The 7 inch touch screen in a robot's head hangs on this bracket, and users may push the glass with 100 N. Measure from the centre of the glass, which leans back 11 degrees: along the glass, the screen's back, 11 mm behind its face, has M3 threads at (±75,24/−32), and a small computer behind it needs four M3 fixings at (±40,21/−29), with a flat cable to the screen between them. Two plastic bosses for 3.9 mm tapping screws in the head's roof end 48 mm above the centre, 39 mm behind it and 60 mm to each side; two plastic ribs at ±58, 13.3 mm behind the glass and from 28 mm below the centre downward, can take a push. Indoor use, 1,500 a year.

Hung from its two roof screws alone, the bracket would pass about 5.5 N m into small plastic bosses at every hard push. I therefore let its back reach 40 mm below the centre, where it comes to rest on the two ribs after 0.3 mm.

It is one piece of 2 mm S235, laser cut and bent once to 101 degrees: the flange lies level under the roof and the back follows the leaning glass. Held at both ends, the back sees less than 20 MPa.

The width of 164 mm leaves 7 mm beyond the screen's screws. A 60 x 40 mm window lets the flat cable through from screen to computer.

The computer stands on self-clinching standoffs pressed into the sheet. It can be changed from behind without taking off the screen.

The model, in CadQuery:

```python
"""Screen bracket, drawn where it sits in the robot: z up from the floor, front toward -y, the centre of the glass at (0, -83, 1198)."""

import math
import cadquery as cq

SIDES = (1, -1)


def both(points):
    """The points and their mirror images in x."""
    return [(side * x, *rest) for side in SIDES for x, *rest in points]


def grid(dx, dy, x=0, y=0):
    """The corners of a dx by dy rectangle about x, y."""
    return [(x + i * dx / 2, y + j * dy / 2) for i in SIDES for j in SIDES]


SCREEN_Y = -83
SCREEN_Z = 1198
FACE_LEAN = 11
CLEAR = {3: 3.4, 4: 4.5, 5: 5.5, 6: 6.6, 10: 10.5}  # clearance holes
THIN = 2
STANDOFF_D = 4.2
SCREEN_DEPTH, SCREEN_HANG_Z, SCREEN_HANGERS, PANEL_PC_Y = 11, 1246, both([(60, -44)]), -4
SCREEN_SCREWS, PANEL_PC_SCREWS = grid(150, 56, 0, PANEL_PC_Y), grid(80, 50, 0, PANEL_PC_Y)


def sin(degrees):
    return math.sin(math.radians(degrees))


def cos(degrees):
    return math.cos(math.radians(degrees))


def tan(degrees):
    return math.tan(math.radians(degrees))


FACE = cq.Plane(origin=(0, SCREEN_Y, SCREEN_Z), xDir=(1, 0, 0), normal=(0, -cos(FACE_LEAN), sin(FACE_LEAN)))


def side_line(depth, z):
    """One side of the sheet's section as (y, z): up the leaning face at that depth behind the glass, then back at height z."""
    low = FACE.toWorldCoords((0, -40, -depth))
    return [(low.y, low.z), (low.y + (z - low.z) * tan(FACE_LEAN), z), (SCREEN_HANGERS[0][1] + 9, z)]


def holes(plane, places, d, depth):
    """Cutters for holes of diameter d, reaching that depth to both sides of the plane."""
    return cq.Workplane(plane).pushPoints(places).circle(d / 2).extrude(depth, both=True)


back = cq.Plane(
    origin=FACE.toWorldCoords((0, 0, -SCREEN_DEPTH - THIN / 2)), xDir=(1, 0, 0), normal=FACE.zDir
)
top = cq.Plane(origin=(0, 0, SCREEN_HANG_Z - THIN / 2), xDir=(1, 0, 0), normal=(0, 0, 1))
outer = side_line(SCREEN_DEPTH, SCREEN_HANG_Z)
inner = side_line(SCREEN_DEPTH + THIN, SCREEN_HANG_Z - THIN)

# the sheet, bent with an inside radius of one thickness
part = (
    cq.Workplane("YZ")
    .polyline(outer + inner[::-1])
    .close()
    .extrude(SCREEN_SCREWS[0][0] + 7, both=True)
    .edges(cq.selectors.NearestToPointSelector((0, *outer[1])))
    .fillet(2 * THIN)
    .edges(cq.selectors.NearestToPointSelector((0, *inner[1])))
    .fillet(THIN)
)

# the screen's flat cable passes here
window = (
    cq.Workplane(back)
    .center(0, PANEL_PC_Y)
    .placeSketch(cq.Sketch().rect(60, 40).vertices().fillet(6))
    .extrude(THIN, both=True)
)

result = (
    part.cut(window)
    .cut(holes(back, SCREEN_SCREWS, CLEAR[3], THIN))
    .cut(holes(back, PANEL_PC_SCREWS, STANDOFF_D, THIN))  # for M3 self-clinching standoffs
    .cut(holes(top, SCREEN_HANGERS, CLEAR[4], THIN))
)
```
